This piece takes a servo's torque to the shaft of a robot's arm. It must not load the servo sideways if the two axes are slightly out of line.

Measure along the common axis from the bearing's face, towards the servo. At 0 lies a 10 x 15 x 4 mm ball bearing: its inner ring turns with the shaft and is 11.3 across, and its outer ring starts at 13.6. The bearing's housing stands 0.2 behind that face. The shaft ends in a hexagon, 8.4 across flats, from 0 to 7. The servo's aluminium horn fills 7 to 9.6: hub 8.6 across, tapering to a 5 mm round tip centred 12 from the axis. An M3 screw runs through the middle into the servo's output, and clamps the shaft's end on the horn.

The stalled servo gives 0.6 N m, either way. Quantity: 200 a year.

A fork pushes on the horn's flanks and needs no screws in its lever. The recess follows the horn's outline without play, 2.6 deep, with walls 2.4 thick, or 1.9 where the corners of the hexagonal hole notch them round the hub. So the crank takes up no offset at all: by itself it lets axes out of line load the servo sideways, and misses that need. Play in the recess would not mend it, since the screw clamps the shaft to the horn. The axes are brought in line instead, when the servo is fitted. I ask the designer of the servo's bracket to have the holes in the servo's ears drilled from 2.4 to 2.6, and to keep 0.2 free beside and below its body. On its 2.2 mm screws it can then shift 0.2 each way, where the 2.4 holes allow only 0.1. An offset of more than 0.2 would still load it. Before the arm goes on, clamp a spare shaft through bearing and crank to the horn, and only then tighten the servo's own screws. The side load that is left needs a test. The fork is cut off 13 mm from the axis, which leaves it open at the tip. At stall the flanks carry about 0.6 / 0.012 = 50 N near the tip.

The other end has a hexagonal hole 0.04 tighter than the shaft, so there is no play when the arm reverses. That end is 12.4 across, which bears on the bearing's inner ring and misses the outer one. From there the body widens at 45 degrees to the fork.

The same taper lets it print without support, narrow end down and fork up. I make it solid, in PETG, 9.6 long in all.

CAD program (build123d, mm):

```python
"""Horn crank. A fork over the servo's horn that turns the arm's shaft; its tapered end bears on the bearing's inner ring.

z = 0 is the fork's open face, 9.6 from the bearing's face, and z points to the bearing; turn it over to print.
"""

import math
from build123d import *

inner_shoulder_d = 12.4
crush = 0.04
servo_x = 8.5
horn_x, horn_h, horn_t, horn_hub_d, horn_tip_d, horn_reach = servo_x + 2.5, 6.5, 2.6, 8.6, 5, 12
crank_hex = 8.4
horn_bearing_x, crank_wall, crank_reach = 24.5, 2.4, 13
horn_face_x = horn_x + horn_h


def turned(*profile):
    """A body of revolution about z, from (diameter, z) corners."""
    with BuildPart() as body:
        with BuildSketch(Plane.XZ):
            Polygon(*[(d / 2, z) for d, z in profile], align=None)
        revolve(axis=Axis.Z)
    return body.part


def hexagon(across_flats, z):
    with BuildSketch(Plane.XY.offset(z)) as outline:
        RegularPolygon(across_flats / 2, 6, major_radius=False)
    return outline.sketch


def horn_outline(grow):
    """The servo horn seen along its axis; its lever points along x."""
    hub, tip = horn_hub_d / 2 + grow, horn_tip_d / 2 + grow
    s = (hub - tip) / horn_reach
    c = math.sqrt(1 - s * s)
    with BuildSketch() as outline:
        with BuildLine():
            round_hub = ThreePointArc((hub * s, hub * c), (-hub, 0), (hub * s, -hub * c))
            round_tip = ThreePointArc((horn_reach + tip * s, -tip * c), (horn_reach + tip, 0), (horn_reach + tip * s, tip * c))
            Line(round_hub @ 1, round_tip @ 0)
            Line(round_tip @ 1, round_hub @ 0)
        make_face()
    return outline.sketch


length = horn_t + horn_bearing_x - horn_face_x
with BuildPart() as crank:
    extrude(horn_outline(crank_wall), length)
    add(turned((0, 0), (2 * crank_reach, 0), (2 * crank_reach, length - crank_reach + inner_shoulder_d / 2), (inner_shoulder_d, length), (0, length)), mode=Mode.INTERSECT)
    # The recess has no play, so the servo is lined up with the shaft before its own screws are tightened
    extrude(horn_outline(0), horn_t, mode=Mode.SUBTRACT)
    extrude(hexagon(crank_hex - crush, 0), length, mode=Mode.SUBTRACT)

result = crank.part
```
